This is the right half of the casing round a trailer's hot tank; 150 a year. Plan sizes run from the casing's centre, heights from the road. The tank's lid has its underside at 1,226 mm, with a 6 mm inside bend radius, and a rim that hangs outside the casing. Inside the rim is an eight-sided outline 1,536 mm long and 1,422 mm wide, its corners cut 270 mm each way. A frame rail runs lengthwise, 685 to 735 mm out, with its top at 560 mm; the casing's floor lies between the rails at 460 mm. In front, a firebox fills 178 mm each side of centre up to 640 mm. At the rear, an 89 mm pipe on the tank, finally centred at 712 mm, comes down from above with the tank. The slanted right rear face carries 40 kg of controls. Fibre board lines the inside.

A closed eight-sided casing could not come off a press brake in one piece, so the joint lies on the centreline. This half is one 3 mm S235 sheet, laser-cut from a blank about 2.64 x 0.78 m and folded four times by 45 degrees.

Its top edge stops at 1,219 mm, 7 mm under the lid, to clear the lid's bend radius. The lower edge is notched to stand on the rail at 560 mm; between the rails the ends reach down to 441 mm and lap the floor's edge for welding.

Each end has half an opening. The front one fits the firebox. The rear one is a slot 75 mm wide from the centreline, open from 640 mm to the top, because the pipe must travel down it with the tank. The folds beside the slanted face stiffen it where the controls hang.

The model, in CadQuery:

```python
"""Right shell."""

from math import sqrt
import cadquery as cq

SHEET = 3
PLATE = 4
BEND = 1.5  # inside radius, in thicknesses
RAIL = (50, 150, 4)  # box sections: width, height, wall
FRAME_Y, FRAME_LOW = 735, 410
FRAME_TOP = FRAME_LOW + RAIL[1]
INNER_Y = FRAME_Y - RAIL[0]
TOP_Z = 1230
UNDER_TOP = TOP_Z - PLATE
SHELL_HALF = (772, 715)
SHELL_CORNER = 272
SHELL_LOW = 441
SEAM = 0.3
CHAMBER_Y = 174
CHAMBER_TOP = 640
SLOT_HALF, SLOT_LOW = 75, 640  # lets the finished tank down into the shell


def octagon(inset):
    """The melter's outline about its own middle, so far inside the rim."""
    a, b, c = SHELL_HALF[0] - inset, SHELL_HALF[1] - inset, SHELL_CORNER - inset * (2 - sqrt(2))
    return [(-a, c - b), (c - a, -b), (a - c, -b), (a, c - b), (a, b - c), (a - c, b), (c - a, b), (-a, b - c)]


def half_prism(inset, radius):
    """The right half of the octagon as a solid, with rounded bends."""
    line = octagon(inset)[:4]
    return (
        cq.Workplane("XY", origin=(0, 0, SHELL_LOW))
        .polyline([(line[0][0], 0), *line, (line[3][0], 0)])
        .close()
        .extrude(UNDER_TOP - BEND * PLATE - 1 - SHELL_LOW)
        .edges("|Z and (not >Y)")
        .fillet(radius)
    )


def block(a, b):
    size = [q - p for p, q in zip(a, b)]
    return cq.Workplane("XY", origin=a).box(*size, centered=False)


edge = SHELL_HALF[0] + SHELL_HALF[1] - SHELL_CORNER - PLATE * sqrt(2) - INNER_Y + 0.5
notch = [(edge - 10, 10.5 - INNER_Y), (edge + 10, -9.5 - INNER_Y), (edge + 10, -800)]

result = (
    half_prism(PLATE, (BEND + 1) * SHEET)
    .cut(half_prism(PLATE + SHEET, BEND * SHEET))
    .cut(cq.Workplane("XY").polyline(notch + [(-x, y) for x, y in notch[::-1]]).close().extrude(FRAME_TOP))
    .cut(block((SHELL_HALF[0] - 20, -CHAMBER_Y - PLATE - SEAM / 2, 0), (SHELL_HALF[0], 0, CHAMBER_TOP + SEAM / 2)))
    .cut(block((-SHELL_HALF[0], -SLOT_HALF, SLOT_LOW), (20 - SHELL_HALF[0], 0, TOP_Z)))
)
```
